Four equal pieces form the propeller guard of a school drone, 12,000 pieces a year, each replaceable alone and at most 200 mm across. Each is centred on a motor axis, with neighbouring motors 136 mm away in two directions at right angles; heights are from the ground. The blades sweep a radius of 63.4 mm between 95 and 100.5 mm. The piece mounts under a round motor pad of 12.3 mm radius, underside at 76 mm and 2 mm thick, using two opposite M2 holes on a 12 mm circle, in line with the next motor anticlockwise from above; the other two, in line with the next motor clockwise, hold screws with heads 3.8 mm wide and 2 mm high. The pad's arm, 20.4 mm wide and blended in with 20 mm radii, leaves on the inner side. Just under the pad a leg comes within 19.7 mm of the axis on that side; its foot, on the ground, reaches to about 5 mm. The outer edge takes 28 N inward in a crash or 11 N upward when the drone is picked up.

Impact decides the material: polycarbonate, injection moulded, with walls near 1.5 mm and 0.6° of draft. The rim's inner face lies at 70.9 mm radius, 7.5 mm from the blades, and covers heights from 92.5 to 102.5 mm. A rolled lip 5 mm wide stiffens it.

Three channel struts, 75° apart, each fork in three before they sweep up into the rim. The outer one alone would see 28 N x 25 mm on about 16 mm³, or 44 MPa, below the yield near 60.

The hub has a 1.6 mm floor under the pad and a lip that guides it round the pad's edge with about 0.4 mm to spare; the screws, in sleeves of 3.5 mm with a 2.2 mm bore, centre it within 0.15 mm. Two 3.6 mm holes take metal sleeves for the M2 screws, and two of 4.4 mm clear the other heads.

One end carries a latch and the other its socket, so all four pieces come from one mould. Barbs catch by 0.4 mm and slope both ways, so the joint also pulls apart. A piece's two joints pull at right angles, so it cannot leave while its neighbours are screwed on: to change one, all eight guard screws come out and the ring is parted into halves, then quarters.

The model, in CadQuery:

```python
"""Guard quarter."""

from math import atan2, cos, degrees, radians, sin, sqrt, tan
import cadquery as cq

MOTOR_XY = 68
BASE_Z = 76
PAD_R = 12.3
MOTOR_PCD = 12
GUARD_WALL, GUARD_DRAFT = 1.5, 0.6
RIM_R, RIM_W, RIM_Z, RIM_LIP_Z, RIM_TOP = 70.9, 5, 92.5, 97.5, 102.5
RIM_ROUND, RIM_INNER_ROUND = 1.6, 0.6
LINK_N, LINK_BEND = 49.5, 10  # the link's inner face from the axis; the bend that leads into it
LINK_T = sqrt((RIM_R + LINK_BEND) ** 2 - (LINK_N + LINK_BEND) ** 2)
BEND_ARC = degrees(atan2(LINK_T, LINK_N + LINK_BEND))
RIM_ARC = 45 + BEND_ARC
SKIRT_T, SKIRT_L, SKIRT_R = 51, 5, 2.5  # where the lip runs down to the link's full depth; on the other side it blends into the block
STRUT_ANGLES = (-75, 0, 75)
STRUT_W, STRUT_RIB, FORK_R, FORK_KNEE, FORK_SPREAD = 5.8, 1.9, 55, 69, 11
GUARD_Z, STRUT_TOP = 71.3, 77
BRACE_R, SPOKE_ANGLE = 30, STRUT_ANGLES[-1] / 2
STRUT_UPPER = [(57, 80.7), (66.5, 85), (70.6, 93)]  # the sweep into the rim: start, middle, end
STRUT_LOWER = [(57, 75), (70, 81.7), (75.3, 92)]
GUARD_HUB_R, GUARD_TAIL, GUARD_TAIL_R, GUARD_FLOOR, GUARD_LIP_ARC = 14, 18.5, 4, 1.6, 220
GUARD_HEAD_HOLE, GUARD_SHAFT_HOLE = 4.4, 4
SLEEVE_D = 3.5
BLOCK_T, BLOCK_L, BLOCK_W = 54.3, 15.5, 6.8
BLOCK_END = BLOCK_T + BLOCK_L
LATCH_W, LATCH_PLAY, BARB, BARB_LAND, BARB_RAMP, BARB_BACK = 2.1, 0.2, 0.6, 0.4, 15, 35
CHEEK_L, CHEEK_T, CHEEK_LIP, CHEEK_ROOT_R, BUCKLE_LEAD_IN = 9, 1.25, 1.8, 0.8, 0.6
KEEPER_H, KEEPER_T, SHUT_OFF = 1.4, 58, 4  # a floor and a roof, one behind the other, keep the latch's nose in height
FUNNEL = 1.5  # the lead-in between the cheeks, at their lower edge; 0.5 is left at the top
LINK_END = 2 * MOTOR_XY - BLOCK_END - LATCH_PLAY


def polar(r, angle):
    return r * cos(radians(angle)), r * sin(radians(angle))


def corners(x, y):
    return [(-x, -y), (x, -y), (x, y), (-x, y)]


def rounded(points):
    """A closed outline through (x, y) or (x, y, corner radius)."""
    sketch = cq.Sketch().polygon([p[:2] for p in points + points[:1]])
    for x, y, r in (p for p in points if len(p) > 2):
        sketch = sketch.reset().vertices(cq.selectors.NearestToPointSelector((x, y, 0))).fillet(r)
    return sketch.reset()


def both_sides(half):
    """The points of an outline's upper half, after their mirror images."""
    return [(x, -y, *r) for x, y, *r in half] + half[::-1]


GUARD_SLOPE = tan(radians(GUARD_DRAFT))
ROOF_Z = RIM_TOP - GUARD_WALL
RIM_H = RIM_TOP - RIM_Z
LEAN = RIM_H * GUARD_SLOPE


def level(z):
    return cq.Plane.XY(origin=(0, 0, z))


def link_plane(i, z=RIM_Z):
    """Along (x) and across (y) the link that leaves the lobe anticlockwise (1, the block) or clockwise (-1, the latch), at the rim's lower edge."""
    return cq.Plane((*polar(LINK_N + RIM_W / 2, 45 * i), z), (*polar(1, 135 * i), 0), (0, 0, 1))


def turned(part, angle):
    return part.rotate((0, 0, 0), (0, 0, 1), angle)


def along_rim(points):
    """A section (outward from the rim's inner face, height) carried round the lobe, through both bends and along the latch's link."""
    def end():
        return cq.Workplane("XZ", origin=(RIM_R, 0, 0)).placeSketch(rounded(points))

    rim = turned(end().revolve(2 * RIM_ARC, (-RIM_R, 0, 0), (-RIM_R, 1, 0)), -RIM_ARC)
    for i in (-1, 1):
        bend = end().revolve(BEND_ARC, (LINK_BEND, 0, 0), (LINK_BEND, -i, 0))
        rim = rim.union(turned(bend, i * RIM_ARC))
    link = link_plane(-1, 0)
    start = cq.Plane(link.toWorldCoords((LINK_T, -RIM_W / 2)), link.yDir, link.xDir)
    return rim.union(cq.Workplane(start).placeSketch(rounded(points)).extrude(LINK_END - LINK_T))


def across_link(i, points, width):
    """A side view (along the link, height over the rim's lower edge) drawn out across the link."""
    link = link_plane(i)
    side = cq.Plane(link.origin, link.xDir, link.yDir * -1)
    return cq.Workplane(side).placeSketch(rounded(points)).extrude(width / 2, both=True)


def strut_profile(web=0):
    """A strut seen from the side; with a web, the room underneath that web."""
    upper = [(r + web * k / 2, z - web * (1 - k / 4)) for k, (r, z) in enumerate(STRUT_UPPER)]
    lower = [(r + web, z - web) for r, z in STRUT_LOWER]
    start, wall, top = GUARD_HUB_R - GUARD_WALL / 2 + web / 3, RIM_R + GUARD_WALL / 2 + web / 3, ROOF_Z + 0.3 + web
    return (
        cq.Workplane("XZ")
        .moveTo(*lower[0])
        .lineTo(BRACE_R, GUARD_Z - web)
        .lineTo(start, GUARD_Z - web)
        .lineTo(start, STRUT_TOP - web)
        .lineTo(BRACE_R, STRUT_TOP - web)
        .lineTo(*upper[0])
        .threePointArc(upper[1], upper[2])
        .lineTo(wall, RIM_Z + 2)
        .lineTo(wall + 0.1, top)
        .lineTo(lower[2][0] + 0.2, top)
        .lineTo(*lower[2])
        .threePointArc(lower[1], lower[0])
        .close()
    )


def ring_sector(profile, half_angle):
    return turned(profile.revolve(2 * half_angle, (0, 0, 0), (0, 1, 0)), -half_angle)


def drafted(plane, points, height, angle=GUARD_DRAFT):
    """A convex level outline drawn out up or down; it narrows by the angle as it goes."""
    return cq.Workplane(plane).placeSketch(rounded(points)).extrude(height, taper=angle)


def strip(centre, length, width, radius=0):
    """A rectangle on the plane's x axis."""
    return [(centre + x, y, radius) if radius else (centre + x, y) for x, y in corners(length / 2, width / 2)]


def strut():
    """A channel, open underneath, that forks in three and sweeps up into the rim."""
    far, high = RIM_R + 2 * RIM_W, RIM_TOP - GUARD_Z + 1
    h = STRUT_RIB / 2
    shift = h * tan(atan2(FORK_SPREAD - h, FORK_KNEE - FORK_R) / 2)
    # each branch is two legs that run through one another at the knee
    reach = STRUT_RIB * (FORK_KNEE - FORK_R) / (FORK_SPREAD - h - 0.2)
    legs = [
        [(FORK_R + shift, 0.2), (FORK_KNEE + shift + reach, FORK_SPREAD + h),
         (FORK_KNEE - shift, FORK_SPREAD + h), (FORK_R - shift, 0.2 + STRUT_RIB)],
        [(FORK_KNEE - shift - reach, FORK_SPREAD - h), (far, FORK_SPREAD - h),
         (far, FORK_SPREAD + h), (FORK_KNEE - shift, FORK_SPREAD + h)],
    ]
    channel = drafted(
        level(GUARD_Z - 1),
        strip(far / 2 + GUARD_HUB_R + 0.2, far, STRUT_W - 2 * STRUT_RIB + 2 * high * GUARD_SLOPE),
        high,
    ).intersect(ring_sector(strut_profile(GUARD_WALL), 20))
    ribs = drafted(level(RIM_TOP), strip(far / 2, far, STRUT_W), -high)
    for leg in legs:
        for plan in (leg, [(x, -y) for x, y in leg[::-1]]):
            ribs = ribs.union(drafted(level(RIM_TOP), plan, -high))
    return ribs.intersect(ring_sector(strut_profile(), 20)).cut(channel)


def skirt_sides():
    """Where the lip is as deep as the wall: along the latch's link, and in the blend behind the block."""
    high, run = RIM_LIP_Z - RIM_Z, SKIRT_L / 3
    link = [(SKIRT_T - run, high), (SKIRT_T + run, high, SKIRT_R), (SKIRT_T + 2 * run, 0, SKIRT_R), (LINK_END + 1, 0), (LINK_END + 1, high + 1), (SKIRT_T - run, high + 1)]
    blend = [(SKIRT_T, high), (BLOCK_T - 0.6, high, SKIRT_R), (BLOCK_T - 0.1, 0), (BLOCK_T + 1, 0), (BLOCK_T + 1, high + 1), (SKIRT_T, high + 1)]
    return [across_link(-1, link, 3 * RIM_W), across_link(1, blend, 3 * RIM_W)]


def buckle_mouth():
    """The room between the block's cheeks and under its roof. Its funnel leans, so that the mould's halves shut on a slope there."""
    slot, root, lip_t = LATCH_W / 2 + LATCH_PLAY, BLOCK_END - CHEEK_L, BLOCK_END - CHEEK_LIP
    wide = BLOCK_W / 2 - CHEEK_T
    back = tan(radians(BARB_BACK))
    passage = [(BLOCK_T, slot), (BLOCK_END, slot)]
    chamber = [(root - slot / 2, slot / 2), (root + wide - slot, wide, CHEEK_ROOT_R),
               (lip_t - (wide - slot) / back, wide, CHEEK_ROOT_R), (lip_t + slot / 2 / back, slot / 2)]
    funnel = [(lip_t, slot + FUNNEL - CHEEK_LIP), (BLOCK_END + FUNNEL, slot + 2 * FUNNEL)]
    roof = RIM_H - KEEPER_H
    side = [(KEEPER_T, 0), (BLOCK_END + CHEEK_L, 0), (BLOCK_END + CHEEK_L, RIM_H), (root, RIM_H), (root - BUCKLE_LEAD_IN, roof),
            (KEEPER_T + roof * tan(radians(SHUT_OFF)), roof)]
    return (
        drafted(link_plane(1), both_sides(passage), RIM_H)
        .union(drafted(link_plane(1), both_sides(chamber), RIM_H))
        .intersect(across_link(1, side, BLOCK_W))
        .union(drafted(link_plane(1), both_sides(funnel), RIM_H, SHUT_OFF))
    )


def buckle_block():
    """Two cheeks spring over the latch's barbs, going in and coming out; behind them the latch's nose lies between a roof and a floor."""
    shut = tan(radians(SHUT_OFF))
    pocket = drafted(
        link_plane(1, RIM_TOP),
        strip(BLOCK_T + GUARD_WALL + BLOCK_L / 2, BLOCK_L + 2 * LEAN, LATCH_W + 2 * LATCH_PLAY + LEAN),
        -RIM_H,
    ).intersect(
        across_link(1, [(BLOCK_T, KEEPER_H), (KEEPER_T + KEEPER_H * shut, KEEPER_H), (KEEPER_T + RIM_H * shut, RIM_H), (BLOCK_T, RIM_H)], BLOCK_W)
    )
    block = drafted(link_plane(1), strip(BLOCK_T + BLOCK_L / 2, BLOCK_L, BLOCK_W, 0.5), RIM_H)
    return block.cut(buckle_mouth()).cut(pocket)


def latch_edge():
    """The latch's lower edge, from its root to its tip."""
    nose, tip, low = LINK_END + CHEEK_L, LINK_END + BLOCK_L - GUARD_WALL - LATCH_PLAY, KEEPER_H + LATCH_PLAY
    return [(LINK_END - GUARD_WALL, 0), (nose - low, 0), (nose, low), (tip - 2 * BUCKLE_LEAD_IN, low), (tip, low + BUCKLE_LEAD_IN)]


def buckle_latch():
    edge, side = latch_edge(), LATCH_W / 2
    tip, shoulder = edge[-1][0], LINK_END + CHEEK_LIP + LATCH_PLAY
    back, ramp = tan(radians(BARB_BACK)), tan(radians(BARB_RAMP))
    crest = shoulder + BARB / back
    tongue = [(LINK_END - BUCKLE_LEAD_IN, side), (tip - 2 * BUCKLE_LEAD_IN, side), (tip, side - BUCKLE_LEAD_IN / 2)]
    root = [(LINK_END - BUCKLE_LEAD_IN, side + BUCKLE_LEAD_IN), (LINK_END + BUCKLE_LEAD_IN + side, side / 2)]
    barbs = [(shoulder - side / 2 / back, side / 2), (crest, side + BARB), (crest + BARB_LAND, side + BARB),
             (crest + BARB_LAND + (BARB + side / 2) / ramp, side / 2)]
    latch = drafted(link_plane(-1), both_sides(tongue), RIM_H - RIM_INNER_ROUND)
    for half in (root, barbs):
        latch = latch.union(drafted(link_plane(-1), both_sides(half), RIM_H - RIM_INNER_ROUND))
    return latch.intersect(across_link(-1, edge + [(t, RIM_H - z) for t, z in reversed(edge)], BLOCK_W))


def hub_body(inset, z, height):
    """The hub's outline, round the motor pad and its tail, drawn out from a level."""
    big, small, at = GUARD_HUB_R - inset, GUARD_TAIL_R - inset, GUARD_TAIL_R - GUARD_TAIL
    turn = degrees(atan2(sqrt(at ** 2 - (big - small) ** 2), (big - small)))
    a, b = polar(big, 180 - turn), polar(small, 180 - turn)
    return (
        cq.Workplane(level(z))
        .moveTo(a[0], -a[1])
        .threePointArc((big, 0), a)
        .lineTo(at + b[0], b[1])
        .threePointArc((at - small, 0), (at + b[0], -b[1]))
        .close()
        .extrude(height, taper=1)
    )


def lip(z, inset=0):
    return RIM_W - inset - (z - RIM_LIP_Z) * GUARD_SLOPE, z


def upright(points):
    return cq.Workplane("XZ").placeSketch(rounded(points))


section = [(0, RIM_Z), (GUARD_WALL, RIM_Z), (GUARD_WALL + LEAN, ROOF_Z), lip(ROOF_Z, GUARD_WALL), lip(RIM_LIP_Z, GUARD_WALL), lip(RIM_LIP_Z),
           (*lip(RIM_TOP), RIM_ROUND), (LEAN, RIM_TOP, RIM_INNER_ROUND)]
skirt = along_rim([lip(RIM_Z, GUARD_WALL), lip(RIM_Z), lip(RIM_LIP_Z), lip(RIM_LIP_Z, GUARD_WALL)])
brace = upright([(BRACE_R - GUARD_WALL / 2 + 0.1, GUARD_Z + 0.1), (BRACE_R + GUARD_WALL / 2 - 0.1, GUARD_Z + 0.1),
                 (BRACE_R + GUARD_WALL / 2, STRUT_TOP - 0.1), (BRACE_R - GUARD_WALL / 2, STRUT_TOP - 0.1)])
pad_lip = upright([(PAD_R + 0.3, BASE_Z - 0.5), (GUARD_HUB_R - 0.2, BASE_Z - 0.5), (GUARD_HUB_R - 0.2, STRUT_TOP + 0.2), (PAD_R + 0.6, STRUT_TOP + 0.2)])
start = GUARD_HUB_R - GUARD_WALL / 2
spoke = drafted(level(STRUT_TOP - 0.1), strip((start + BRACE_R) / 2, BRACE_R - start, GUARD_WALL), GUARD_Z - STRUT_TOP + 0.2)
span = STRUT_ANGLES[-1] - degrees((STRUT_W - STRUT_RIB) / 2 / BRACE_R)
hub = hub_body(0, BASE_Z, GUARD_Z - BASE_Z).cut(hub_body(GUARD_WALL, GUARD_Z, BASE_Z - GUARD_FLOOR - GUARD_Z))

guard = along_rim(section).union(hub)
guard = guard.union(ring_sector(pad_lip, GUARD_LIP_ARC / 2))  # the lip guides the hub round the motor pad; the screws in their sleeves centre it
one_strut = strut()
for angle in STRUT_ANGLES:
    guard = guard.union(turned(one_strut, angle))
brace_arc = ring_sector(brace, span - SPOKE_ANGLE)
for i in (-1, 1):
    guard = guard.union(turned(brace_arc, i * SPOKE_ANGLE)).union(turned(spoke, i * SPOKE_ANGLE))
for side in skirt_sides():
    guard = guard.union(skirt.intersect(side))
wall = LINK_END - GUARD_WALL
guard = (
    guard
    .union(across_link(-1, [(wall, 0), (LINK_END, 0), (LINK_END, RIM_H - GUARD_WALL / 2), (wall - LEAN, RIM_H - GUARD_WALL / 2)], RIM_W - GUARD_WALL))
    .cut(across_link(-1, [(LINK_END, 0), (LINK_END + 1, RIM_H), (LINK_END - LEAN, RIM_H)], BLOCK_W))
    .union(buckle_block())
    .union(buckle_latch())
)
floor = cq.Workplane(level(BASE_Z))
guard = guard.cut(floor.circle(GUARD_SHAFT_HOLE / 2).extrude(2 * GUARD_FLOOR, both=True))
for angle, radius in ((45, GUARD_HEAD_HOLE / 2), (135, SLEEVE_D / 2 + 0.05)):  # room for the heads of the motor's screws; the sleeves
    spots = [polar(MOTOR_PCD / 2, angle), polar(MOTOR_PCD / 2, angle + 180)]
    guard = guard.cut(floor.pushPoints(spots).circle(radius).extrude(2 * GUARD_FLOOR, both=True))

result = guard
```
